Each end of a knee's hydraulic cylinder turns on a pin like this. Distances run sideways from the pin's middle.

- The cylinder's aluminium eye, 18 mm wide and bored 10 mm, holds the pin. The pin mustn't turn or creep in it, but must come out sideways for service.
- On each side a needle bearing without inner ring stands from 10.25 to 20.25; its needles roll directly on the pin, at 10 mm.
- TPU plugs close the bearings from 20.25 outward.
- An O-ring, 10 mm inside, seals between eye and bearing, and the pin is pushed through it.
- Load: 10 kN along the cylinder, square to the pin. The eye can be reached from behind, square to that load.
- Needed: 2,400 a year.

Needles that run on the pin itself call for bearing steel, hardened and ground, so 100Cr6 it is, at 9.99 mm.

Bending is the other check. Each bearing carries 5 kN at 15.25 mm, and the eye spreads the load over its width. The moment in the middle is 5 kN x (15.25 - 4.5) mm = 54 N m. On a section modulus of 98 mm³ that makes 550 MPa, well within hardened 100Cr6.

A length of 40.2 mm fills both bearings and stops 0.15 mm short of each plug. To hold the pin I mill one flat, 4 mm long and 0.3 mm deep, for a small grub screw in the eye. It faces the rear, at the neutral axis, where bending doesn't stress it. The screw's grip also keeps the pin from creeping sideways. The flat's ends are only a backstop: the 2 mm tip of an M3 screw leaves up to 1 mm each way, and a pin that slipped would meet a plug after 0.15 mm. Chamfers of 0.5 mm protect the O-rings when it goes in.

CAD program (build123d, mm):

```python
"""Pivot pin."""

from build123d import *

EDGE, LEAD_IN = 0.3, 0.5
PIN_D = 10
HK_WIDTH = 10
EYE_HALF = 9
PIVOT_SEAL = 1.25
CUP_X = EYE_HALF + PIVOT_SEAL
JOURNAL_PLAY = 0.01
PIN_LENGTH = 2 * (CUP_X + HK_WIDTH) - EDGE
PIN_FLAT = 4.7
PIN_FLAT_LENGTH = 4
JOURNAL = PIN_D - JOURNAL_PLAY
PIN_OUT = [(0, -PIN_LENGTH / 2), (JOURNAL, -PIN_LENGTH / 2, LEAD_IN), (JOURNAL, PIN_LENGTH / 2, LEAD_IN), (0, PIN_LENGTH / 2)]


def corners(outside, inside=()):
    """A turned section as one closed run of (radius, z, radius of the arc that ends there), its chamfers cut."""
    arc = lambda p: p[2][1] if len(p) > 2 and isinstance(p[2], tuple) else 0
    back = list(inside)[::-1]
    run = [(p, arc(p)) for p in outside] + [(p, -arc(back[k - 1]) if k else 0) for k, p in enumerate(back)]
    spots, out = [Vector(p[0] / 2, p[1]) for p, _ in run], []
    for k, (p, radius) in enumerate(run):
        if len(p) > 2 and not isinstance(p[2], tuple):
            cuts = [spots[k] + (q - spots[k]).normalized() * p[2] for q in (spots[k - 1], spots[(k + 1) % len(run)])]
            out += [(c.X, c.Y, 0) for c in cuts]
        else:
            out.append((spots[k].X, spots[k].Y, radius))
    return out


def half_section(outside, inside=()):
    """The sketch that a turned piece is revolved from."""
    run = corners(outside, inside)
    with BuildSketch(Plane.XZ) as sketch:
        with BuildLine():
            for a, b in zip(run, run[1:] + run[:1]):
                RadiusArc(a[:2], b[:2], b[2]) if b[2] else Line(a[:2], b[:2])
        make_face()
    return sketch.sketch


with BuildPart() as pin:
    revolve(half_section(PIN_OUT), Axis.Z)
    with Locations((0, PIN_FLAT, 0)):
        Box(PIN_D, PIN_D, PIN_FLAT_LENGTH, align=(Align.CENTER, Align.MIN, Align.CENTER), mode=Mode.SUBTRACT)

result = pin.part
```
